A drone's battery, 60 g on a 15 mm strap, rides on this lid and presses on it with up to 4 N in a full-power climb. With the origin at the craft's centre and the nose towards −y, the lid rests on two posts at (±8.8, 33.8) and two camera plates at (±12.6, −38), and a video transmitter hangs below it on a 25.5 mm square centred on (0, −2.3), or on a 20 mm square for smaller units. All screws are M2 with 3.8 mm countersunk heads that must lie flush under the battery. Three soft grips snap in at y = −22.3, −2.3 and 17.7: each root is an X of two bars 14 by 3 mm, and its barb catches below a web 1.3 mm thick and hangs 1 mm further. A 1.2 mm light pipe sits at (0, 4). Make 300 a year, as light as you can.

Screw heads and grips pull the thickness in opposite directions. A flush M2 head needs a seat 1.2 mm deep with metal under it, while the grips want a 1.3 mm web. I mill the plate from 2.5 mm aluminium 7075-T6 and sink a channel 1.2 mm deep in the underside. It widens to 16.4 mm over a length of 58 mm, so all three barbs catch inside it and stay above the plate's lower face. The screw holes lie outside it, in full thickness.

All fourteen seats, two spare ones at (±12.6, −33.3) among them, are 4 mm wide, and their cones start 0.2 mm below the face, so the heads lie flush. Sunk only 3.4 mm wide, the holes of the 20 mm square would leave their heads about 0.5 mm proud, which misses the brief for smaller units. The centres of these four are 3.89 mm from the neighbouring seats', so the two run into each other only in the top 0.26 mm, and the heads bear from 0.3 mm down. Between the transmitter's screws the outline narrows to 25.4 mm, which gives the strap its place. The front is forked, and the whole plate measures about 79 by 31 mm.

The model, in FreeCAD:

```python
"""Top plate."""

import math
import FreeCAD as App
import Part
from FreeCAD import Vector

M2 = 2.0
M2_CLEAR = 2.2
FLAT_H, SINK_D = 1.2, 4.0  # ISO 7046 head, and its seat in the top plate
SINK_DROP = FLAT_H - (SINK_D - M2) / 2  # the seat is round for this depth above its cone, so that the head lies flush
TOP_T = 2.5
POST_X, POST_Y = 8.8, 33.8
STACK, SMALL_STACK = 25.5, 20.0  # standard flight controller and transmitter squares
VTX_Y = -2.3
TOP = [(5.6, -32.8, 1.2), (10.5, -41.7, 0.6), (14.1, -41.7, 0.6), (15.6, -39.8, 2), (15.6, -33, 3), (13.8, -30.5, 3), (13.8, -19, 3), (15.7, -16.8, 3), (15.7, -13, 3),
       (12.7, -10.5, 3), (12.7, 5.5, 3), (15.7, 8.3, 3), (15.7, 12.4, 2.6), (10.8, 14.2, 2), (10.8, 29.2, 3), (12.4, 31.4, 3), (12.4, 40.4, 3.6), (0, 32.8, 9)]
RELIEF_W, RELIEF_DEPTH = 11.2, 1.2  # a channel along the top plate's underside
HOLLOW_W, HOLLOW_L, HOLLOW_R = 16.4, 58.0, 3.5  # the channel is wider between the ends
SPARE_Y = -33.3
LIGHT_D = 1.2
LIGHT_Y = 4.0
GRIP_PITCH = 20.0
GRIP_ROOT_L = 14.0
GRIP_ROOT_W = 3.0
GRIP_YS = [VTX_Y + k * GRIP_PITCH for k in (-1, 0, 1)]
CAGE_X = 12.6
CAGE_TOP_Y = -38.0


def polar(r, angle):
    return r * math.cos(math.radians(angle)), r * math.sin(math.radians(angle))


def spun(x, y, angle):
    c, s = polar(1, angle)
    return round(x * c - y * s, 6), round(x * s + y * c, 6)


def both(points):
    return [(s * x, *rest) for x, *rest in points for s in ((1, -1) if x else (1,))]


def square(side, y):
    return both([(side / 2, y - side / 2), (side / 2, y + side / 2)])


def whole(half):
    return half + [(-x, y, r) for x, y, r in reversed(half) if x]


def profile(corners):
    """A flat outline through corners (x, y, radius)."""
    arcs = []
    for a, (x, y, r), b in zip(corners[-1:] + corners[:-1], corners, corners[1:] + corners[:1]):
        p = Vector(x, y, 0)
        u = (Vector(a[0], a[1], 0) - p).normalize()
        v = (Vector(b[0], b[1], 0) - p).normalize()
        half = math.acos(u.dot(v)) / 2
        middle = p + (u + v).normalize() * (r / math.sin(half) - r)
        arcs.append((p + u * (r / math.tan(half)), middle, p + v * (r / math.tan(half))))
    edges = []
    for (start, middle, end), following in zip(arcs, arcs[1:] + arcs[:1]):
        edges.append(Part.Arc(start, middle, end).toShape())
        edges.append(Part.LineSegment(end, following[0]).toShape())
    return Part.Face(Part.Wire(edges))


POSTS = both([(POST_X, POST_Y)])
FRAME_SCREWS = POSTS + both([(CAGE_X, CAGE_TOP_Y)])
VTX_SCREWS = square(STACK, VTX_Y)
SPARE_HOLES = square(SMALL_STACK, VTX_Y) + both([(CAGE_X, SPARE_Y)])


def cross(length, width, end, root):
    """An X of two bars, with end and root radii."""
    arm = [(length / 2, -width / 2, end), (length / 2, width / 2, end), (width / 2, width / 2, root)]
    return profile([(*spun(x, y, 45 + 90 * k), r) for k in range(4) for x, y, r in arm])


def grip_root():
    return cross(GRIP_ROOT_L, GRIP_ROOT_W, 1.2, 0.8)


def top_hollow():
    return profile([(sx * HOLLOW_W / 2, sy * HOLLOW_L / 2, HOLLOW_R) for sx, sy in ((1, -1), (1, 1), (-1, 1), (-1, -1))])


def countersunk_hole():
    """A through hole and its seat, on the z axis."""
    seat_z = TOP_T - SINK_DROP
    cone_h = (SINK_D - M2_CLEAR) / 2
    section = Part.makePolygon([
        Vector(0, 0, -1),
        Vector(M2_CLEAR / 2, 0, -1),
        Vector(M2_CLEAR / 2, 0, seat_z - cone_h),
        Vector(SINK_D / 2, 0, seat_z),
        Vector(SINK_D / 2, 0, TOP_T + 1),
        Vector(0, 0, TOP_T + 1),
        Vector(0, 0, -1),
    ])
    return Part.Face(section).revolve(Vector(0, 0, 0), Vector(0, 0, 1), 360)


plate = profile(whole(TOP)).extrude(Vector(0, 0, TOP_T))
plate = plate.cut(Part.makeBox(RELIEF_W, 3 * POST_Y, RELIEF_DEPTH, Vector(-RELIEF_W / 2, -1.5 * POST_Y, 0)))
plate = plate.cut(top_hollow().extrude(Vector(0, 0, RELIEF_DEPTH))).removeSplitter()

grip = grip_root().extrude(Vector(0, 0, TOP_T))
for y in GRIP_YS:
    plate = plate.cut(grip.translated(Vector(0, y, 0)))
plate = plate.cut(Part.makeCylinder(LIGHT_D / 2, TOP_T, Vector(0, LIGHT_Y, 0)))

hole = countersunk_hole()
for x, y in FRAME_SCREWS + VTX_SCREWS + SPARE_HOLES:  # cut in turn, as the two squares' seats overlap at their rims
    plate = plate.cut(hole.translated(Vector(x, y, 0)))

result = plate.removeSplitter()
Part.show(result)
```
